This shaft carries the rotor of a flat joint drive in a walking exoskeleton and turns the input of its reducer. Positions are measured from the shaft's reducer end.

- Reducer input: 0 to 9 mm; bore 17.04 mm with a flat 7.82 mm from the axis.
- Two ball bearings, 17 × 26 × 5 mm, at 14 to 19 and 41 to 46 mm. A spring pushes the rear one toward the reducer.
- Motor rotor at 23 to 33 mm and encoder ring at 33 to 40 mm, both with a 24 mm bore and bonded on.
- Brake hub, on half of the drives, at 49 to 54 mm, with the same bore as the reducer input.
- A fixed cable tube, 12.7 mm across, runs right through and must not be touched.
- A felt ring, 20 mm across, rubs on the reducer end.
- Torque 1.4 Nm at peak; speed 3,333 rpm.
- 160 a year.

The cable tube sets the bore and the bearings set the outside. A bore of 13.5 mm leaves 0.4 mm of air round the tube and a wall of 1.75 mm under the 17 mm journals. At 1.4 Nm that wall sees only 2.4 MPa in torsion. The thinnest spot is 1.05 mm, under the flats that drive reducer and brake.

I turn it from 42CrMo4, mill the flats, harden it to 38 HRC and grind both journals to 17.01 mm for a light press in the bearings. Shoulders of 19.5 mm stop the inner rings and stay clear of the outer ones. The spring's preload therefore passes from the rear bearing through the shaft to the front one. A grinding wheel that runs right up to a shoulder leaves a radius there, which can keep the inner rings, with corners of only 0.3 mm, from seating. So each journal has a groove 1 mm wide and 0.2 mm deep at its shoulder, where the wheel runs out. The groove still leaves 1.55 mm of wall, which sees 2.8 MPa at 1.4 Nm.

The rotor slides over a 23.96 mm seat, which leaves a thin gap for the adhesive, up to a 28 mm collar that sets its position. The encoder ring follows on the same seat. The shaft is 54 mm long and ends flush with the brake hub.

The model, in build123d:

```python
"""Rotor shaft, along Z. Its reducer end lies at Z = 28, so places measured from that end are Z less 28."""

import math
from build123d import *

SLIP = 0.04
BEARING_PRESS = 0.01
LEAD_IN = 0.4
SHAFT_D, SHAFT_BORE, SHAFT_Z, SHAFT_FLAT, ROTOR_SEAT, ROTOR_Z = 17, 13.5, (28, 82), 7.8, 24, (51, 61)
BEARING_W = 5
FRONT_BEARING_Z = 42
REAR_BEARING_Z = 69
WAVE_TOP, BRAKE_HUB_Z = 37, 77


def outline(corners, plane=Plane.XY):
    """A face from corners (x, y) or (x, y, r): r above 0 is a radius, below 0 a chamfer."""
    spots, edges, ends = [Vector(c[0], c[1]) for c in corners], [], []
    for k, corner in enumerate(corners):
        at, r = spots[k], corner[2] if len(corner) > 2 else 0
        back, on = (spots[k - 1] - at).normalized(), (spots[(k + 1) % len(spots)] - at).normalized()
        half = math.radians(back.get_angle(on)) / 2
        run = r / math.tan(half) if r > 0 else -r
        ends.append((at + back * run, at + on * run))
        if r > 0:
            edges.append(Edge.make_three_point_arc(ends[-1][0], at + (back + on).normalized() * (r / math.sin(half) - r), ends[-1][1]))
        elif r < 0:
            edges.append(Edge.make_line(*ends[-1]))
    edges += [Edge.make_line(a[1], b[0]) for a, b in zip(ends, ends[1:] + ends[:1]) if (a[1] - b[0]).length > 1e-6]
    face = Face(Wire(edges))
    return plane * (face if face.normal_at().Z > 0 else -face)


def profile(corners):
    """The half section of a round piece, from corners (diameter, z) or (diameter, z, chamfer)."""
    return outline([(c[0] / 2, c[1], -c[2] if len(c) > 2 else 0) for c in corners], Plane.XZ)


def block(xs, ys, zs, mode=Mode.ADD):
    """A box between two values on each axis, on the piece that is being built."""
    with Locations((sum(xs) / 2, sum(ys) / 2, sum(zs) / 2)):
        Box(abs(xs[1] - xs[0]), abs(ys[1] - ys[0]), abs(zs[1] - zs[0]), mode=mode)


JOURNAL_D = SHAFT_D + BEARING_PRESS
GROOVE_W, GROOVE_D = 1, JOURNAL_D - 2 * 0.2  # at each journal's shoulder, where the grinding wheel runs out
SHAFT_PROFILE = [
    (SHAFT_BORE, SHAFT_Z[0], 0.5), (JOURNAL_D, SHAFT_Z[0], LEAD_IN), (JOURNAL_D, FRONT_BEARING_Z + BEARING_W - GROOVE_W), (GROOVE_D, FRONT_BEARING_Z + BEARING_W - GROOVE_W),
    (GROOVE_D, FRONT_BEARING_Z + BEARING_W), (19.5, FRONT_BEARING_Z + BEARING_W), (19.5, ROTOR_Z[0] - 2.5),
    (28, ROTOR_Z[0] - 2.5, 0.3), (28, ROTOR_Z[0]), (ROTOR_SEAT - SLIP, ROTOR_Z[0]), (ROTOR_SEAT - SLIP, REAR_BEARING_Z - 1, LEAD_IN), (19.5, REAR_BEARING_Z - 1),
    (19.5, REAR_BEARING_Z), (GROOVE_D, REAR_BEARING_Z), (GROOVE_D, REAR_BEARING_Z + GROOVE_W), (JOURNAL_D, REAR_BEARING_Z + GROOVE_W), (JOURNAL_D, SHAFT_Z[1], LEAD_IN), (SHAFT_BORE, SHAFT_Z[1], 0.5)]

with BuildPart() as shaft:
    revolve(profile(SHAFT_PROFILE), Axis.Z)
    for span in ((SHAFT_Z[0], WAVE_TOP), (BRAKE_HUB_Z, SHAFT_Z[1])):  # flats that drive the wave generator and the brake
        block((SHAFT_FLAT, SHAFT_D), (-SHAFT_D, SHAFT_D), span, Mode.SUBTRACT)

result = shaft.part
```
